Squeezing this moving handle drives four indenters toward the axis of a crimping tool. It turns on a fixed guide of 33.96 mm diameter, in a space 8 mm wide between two washers. In the handle's own frame, with x along the grip, the indenters stand at 46.5 degrees and every 90 when open. Their heads have crowns of 5 mm radius, 7.6 mm broad, whose tops must move from 19.6 to 17.4 mm from the axis in 33 degrees of closing, under 2 kN each at the end. A 4 mm thick rack is held by a stepped pin, 6 mm at its head and 4 mm at its tail, on an axis at (30.7, 11.0); it takes up to 4 kN. A fixed 3 mm pin at 25 mm radius, at -10.4 degrees when open, stops it. The hand pushes at x = 170 with up to 400 N, or 500 N in a jam. Greased; 4,000 a year.

Ring and handle are one piece of 42CrMo4 plate, 7.8 mm thick, which leaves 0.2 mm of side play. Laser cutting needs no forging die at this volume.

Each cam is an arc of 23 mm radius centred 6.4 mm off the axis. It moves the indenter 5.1 mm per radian at first and 2.6 at the end, where the load is highest. The recesses have 2.2 mm corners, for a cutter. Crown contact reaches about 1.3 GPa, so cams and bore are induction-hardened; the rest stays at about 30 HRC. Faces and bore are ground and the cams lapped.

The ear has a 4.2 mm saw-cut slot for the rack, with 1.8 mm left on each side, and a stepped hole that grips the pin. The slot's 25 mm cutter runs with its axis only 2.8 mm outside the ear, where an ordinary saw arbor would strike it, so it needs a short neck of 5 mm. An arc-shaped slot in the rim gives the stop pin its run. The handle's neck is about 10.4 mm high: 500 N × 104 mm bends it to about 380 MPa, which the plate stands.

The part in FreeCAD (millimetres):

```python
"""Lever."""

import FreeCAD as App
import Part
from FreeCAD import Vector
from math import acos, atan2, cos, degrees, dist, hypot, radians, sin, tan

STOP_PIN = (23, 9.8)
STOP_D = 3
PRESS = 0.02
GUIDE_D = 34
GUIDE_ANGLE = 80
OPEN, LEVER_T, LEVER_EDGE, RING_R, BACK_RISE = 33.5, 7.8, 0.6, 26.3, 4.3
BACK = [(60, 30.9, 100), (126, 30.9, 200)]
TANG = [(201, 27.6, 4.6), (201, 18, 4.6), (126, 18, 200)]
BELLY = [(79.5, 17.4, 12), (66, 22, 22), (49.5, 14.3, 3.5), (44.5, 17.2, 3)]
EAR = [(36.5, 15.8, 3), (34.5, 5.6, 3.8), (18, 7, 0)]
RACK_PIN, EAR_SLOT_AT, SAW_D = (30.5, 10.5), (35.1, 4.2), 25
STOP_SLOT_W = 3.8
CAM_R, CAM_OFFSET, CAM_LEAD = 23, 6.4, 112  # the cams rise steeply at first and flatten toward the crimp
CAM_CORNER, CAM_WALL, CAM_SPAN = 2.2, 3.8, 19
HOUSING_FRONT = 37
SLOT_T = 4.2
RACK_EYE = (0, 1.7)
SHOULDER = 7
GAUGE_PIN = (5, 0.5, 247)  # the rack pin, tight in the lever's ear, moves all closed gaps by 0.12 either way
POST = (69.5, -4.3)
SETTINGS = (0, 24, 44, 64, 83, 101, 120, 144)
THROW = 2.2
PHASE = 184


def polar(r, angle, about=(0, 0)):
    return about[0] + r * cos(radians(angle)), about[1] + r * sin(radians(angle))


def bearing(a, b):
    return degrees(atan2(b[1] - a[1], b[0] - a[0]))


PIN_R, PIN_ANGLE = hypot(*RACK_PIN), OPEN + bearing((0, 0), RACK_PIN)
STRUT_SHUT = HOUSING_FRONT + SHOULDER
DIAL_TURN = SETTINGS[-1]
GAUGE_AXIS = polar(-GAUGE_PIN[1], GAUGE_PIN[2], RACK_PIN)


def swing(dial):
    """How far the lever closes until the rack's shoulder meets the ratchet housing that it slides in, which ends the stroke.

    dial is the turn, in degrees, of the selector that sets the crimp's depth.
    """
    centre = polar(THROW, PHASE + dial, POST)
    reach, strut = hypot(*centre), dist((-STRUT_SHUT, 0), RACK_EYE)
    return PIN_ANGLE - bearing((0, 0), centre) - degrees(acos((reach**2 + PIN_R**2 - strut**2) / (2 * reach * PIN_R)))


SWING = swing(DIAL_TURN)


def nearest(shape, x, y):
    """The edge whose middle is nearest to (x, y) at mid-thickness."""
    return min(shape.Edges, key=lambda e: e.CenterOfMass.distanceToPoint(Vector(x, y, 0)))


def arc(a, b, c):
    return Part.Arc(Vector(*a, 0), Vector(*b, 0), Vector(*c, 0)).toShape()


def plate(edges, height):
    """A closed outline extruded to height, centred on the XY plane."""
    face = Part.Face(Part.Wire(edges))
    return face.extrude(Vector(0, 0, height)).translated(Vector(0, 0, -height / 2))


def disc(height, r, at=(0, 0)):
    """A cylinder centred on the XY plane."""
    return Part.makeCylinder(r, height, Vector(*at, -height / 2))


def rounded(corners):
    """The edges of a polygon whose corners are (x, y, radius)."""
    points = [Vector(x, y, 0) for x, y, r in corners]
    bends = []
    for i, corner in enumerate(points):
        r = corners[i][2]
        before = (points[i - 1] - corner).normalize()
        after = (points[(i + 1) % len(points)] - corner).normalize()
        half = before.getAngle(after) / 2
        middle = corner + (before + after).normalize() * (r / sin(half) - r)
        bends.append((corner + before * (r / tan(half)), middle, corner + after * (r / tan(half))))
    edges = []
    for i, (start, middle, end) in enumerate(bends):
        edges.append(Part.LineSegment(bends[i - 1][2], start).toShape())
        if corners[i][2]:
            edges.append(Part.Arc(start, middle, end).toShape())
    return edges


def journals(pin):
    """The diameters of an eccentric pin's head and tail."""
    return pin[0] + 2 * pin[1], pin[0] - 2 * pin[1]


def lever_outline():
    stop_r = hypot(*STOP_PIN)
    start = bearing((0, 0), STOP_PIN) - OPEN + degrees((STOP_SLOT_W - STOP_D) / 2 / stop_r)
    end = start + SWING + 1
    middle = (start + end) / 2
    inner, outer = stop_r - STOP_SLOT_W / 2, stop_r + STOP_SLOT_W / 2
    back = polar(RING_R, 90 + BACK_RISE)
    arm = plate(
        rounded([(*back, 0), (*polar(BACK[0][0], BACK_RISE, back), BACK[0][2]), *BACK[1:], *TANG, *BELLY, *EAR]),
        LEVER_T,
    )
    # the opening stop runs here
    stop_slot = plate(
        [
            arc(polar(inner, start), polar(inner, middle), polar(inner, end)),
            arc(polar(inner, end), polar(STOP_SLOT_W / 2, end + 90, polar(stop_r, end)), polar(outer, end)),
            arc(polar(outer, end), polar(outer, middle), polar(outer, start)),
            arc(polar(outer, start), polar(STOP_SLOT_W / 2, start - 90, polar(stop_r, start)), polar(inner, start)),
        ],
        2 * LEVER_T,
    )
    lever = disc(LEVER_T, RING_R).fuse(arm).cut(stop_slot).removeSplitter()
    lever = lever.makeFillet(3, [nearest(lever, *polar(outer, 13))])
    return lever.makeFillet(0.8, [nearest(lever, *polar(RING_R, start - 4))])


def cam_outline():
    """The ring's bore with its four cams: each is an arc off centre, which starts at a wall beside the indenter's head."""
    cam = disc(2 * LEVER_T, CAM_R, polar(CAM_OFFSET, -CAM_LEAD)).common(
        Part.makeBox(GUIDE_D, CAM_SPAN, 2 * LEVER_T, Vector(0, -CAM_WALL, -LEVER_T))
    )
    cam = cam.makeFillet(CAM_CORNER, [max(cam.Edges, key=lambda e: e.CenterOfMass.x)])
    bore = disc(2 * LEVER_T, GUIDE_D / 2)
    return bore.multiFuse(
        [cam.rotated(Vector(0, 0, 0), Vector(0, 0, 1), GUIDE_ANGLE - OPEN + 90 * i) for i in range(4)]
    )


head, tail = (d - PRESS for d in journals(GAUGE_PIN))

lever = lever_outline()
lever = lever.makeChamfer(LEVER_EDGE, [e for e in lever.Edges if e.BoundBox.ZLength < LEVER_T / 2])
lever = lever.cut(cam_outline())
lever = lever.cut(disc(SLOT_T, SAW_D / 2, EAR_SLOT_AT))
lever = lever.cut(disc(2 * LEVER_T, tail / 2, GAUGE_AXIS))
lever = lever.cut(Part.makeCylinder(head / 2, LEVER_T, Vector(*GAUGE_AXIS, 0)))

result = lever.removeSplitter()
Part.show(result)
```
